This part carries a motor's protective earth from a soldered strap up to the metal end bracket. 60,000 are needed a year.

- Datum: the strap's upper face. Under it lie 0.6 mm of strap and 1.2 mm of circuit board, both with a 2.5 mm hole, for soldering.
- The bracket's bare contact face is 7.2 mm above the datum and about 5.3 mm across.
- An M3 screw comes through the bracket from above and reaches 4.3 mm below that face. It must draw the two metals together.
- After soldering, resin is moulded round the part up to 5.8 mm above the datum. The ring of resin there is only about 7.4 mm wide.
- The screw's tightening torque must go into the resin, not into the solder joint.
- No resin may get into the thread from below.

The post is a small round part with a thread, so it is turned from C360 brass bar, which cuts freely, conducts and takes solder without plating.

The body is 5 mm across and 7.2 mm long. It ends level with the bracket's face and stands 1.4 mm out of the resin, so the screw pulls metal on metal. In a 7.4 mm ring, 5 mm leaves a little over 1 mm of resin on average each side. A smooth post could turn in the resin and load the solder joint, so the bar is knurled in the same setting, from 0.6 to 4.4 mm above the strap, and the resin in the grooves takes the screw's torque. The knurl is straight, with 20 grooves 0.25 mm deep. Its crests stay within the 5 mm, so the resin gets no thinner, and 0.75 mm of brass is left between groove and thread.

Below the shoulder a 2.3 mm stub, 2.2 mm long, passes strap and board and shows 0.4 mm beyond them for the solder. The M3 thread is 5 mm deep for the 4.3 mm of screw. Its hole is blind and ends above the stub, so nothing can rise into it from below.

CAD program (build123d, mm):

```python
"""Earth post."""

import math
from functools import cache
from build123d import *

SHEET, SHEETS = 0.35, 134
STACK_START = 22.2
STACK = SHEET * SHEETS
STACK_END = STACK_START + STACK
CHEEK_OUT = (8.3, 7.1)
RING_T = 1.2
RING_Z = STACK_END + CHEEK_OUT[1]
STRAP_T = 0.6
STRAP_Z = RING_Z + RING_T
POST_D = 5
POST_END = 85.2
POST_L = POST_END - STRAP_Z - STRAP_T
POST_STUB_D, POST_STUB_L, POST_TAPPED, POST_DRILLED = 2.3, 2.2, 5, 5.9
POST_KNURL = (0.6, 4.4)  # from, to: holds it against the screw's torque in the resin
POST_GROOVES, POST_GROOVE_DEEP = 20, 0.25  # straight 90 degree grooves; the crests stay within POST_D
M3_SCREW = (3, 8, 5.5, 2, 0.7)


def slope(degrees):
    return math.tan(math.radians(degrees))


def outline(corners):
    """A face through corners (x, y) or (x, y, radius)."""
    if sum(a[0] * b[1] - a[1] * b[0] for a, b in zip(corners, [*corners[1:], corners[0]])) < 0:
        corners = corners[::-1]
    with BuildSketch() as sketch:
        with BuildLine():
            FilletPolyline(*[c[:2] for c in corners], radius=[c[2] if len(c) > 2 else 0 for c in corners], close=True)
        make_face()
    return sketch.face()


def revolved(corners):
    """A round body from its half section, corners (r, z) or (r, z, radius)."""
    with BuildPart() as body:
        revolve(Plane.XZ * outline(corners), Axis.Z)
    return body.part


def blind_hole(d, depth, drill, drilled):
    """A reamed or tapped hole down from z = 0, over its deeper pilot hole with a 140 degree point."""
    return revolved([(0, 0), (d / 2, 0), (d / 2, -depth), (drill / 2, -depth), (drill / 2, -drilled), (0, -drilled - drill / 2 / slope(70))])


POST_PROFILE = [(0, -POST_STUB_L), (POST_STUB_D / 2 - 0.3, -POST_STUB_L), (POST_STUB_D / 2, 0.3 - POST_STUB_L), (POST_STUB_D / 2, 0),
                (POST_D / 2, 0), (POST_D / 2, POST_L - 0.2), (POST_D / 2 - 0.2, POST_L), (0, POST_L)]


@cache
def make_earth_post():
    with BuildPart() as post:
        add(revolved(POST_PROFILE))
        with Locations((0, 0, POST_L)):
            add(blind_hole(M3_SCREW[0], POST_TAPPED, 2.5, POST_DRILLED), mode=Mode.SUBTRACT)
        with BuildSketch(Plane.XY.offset(POST_KNURL[0])):
            with PolarLocations(POST_D / 2, POST_GROOVES):
                Rectangle(POST_GROOVE_DEEP * math.sqrt(2), POST_GROOVE_DEEP * math.sqrt(2), rotation=45)
        extrude(amount=POST_KNURL[1] - POST_KNURL[0], mode=Mode.SUBTRACT)
    return post.part


result = make_earth_post()
```
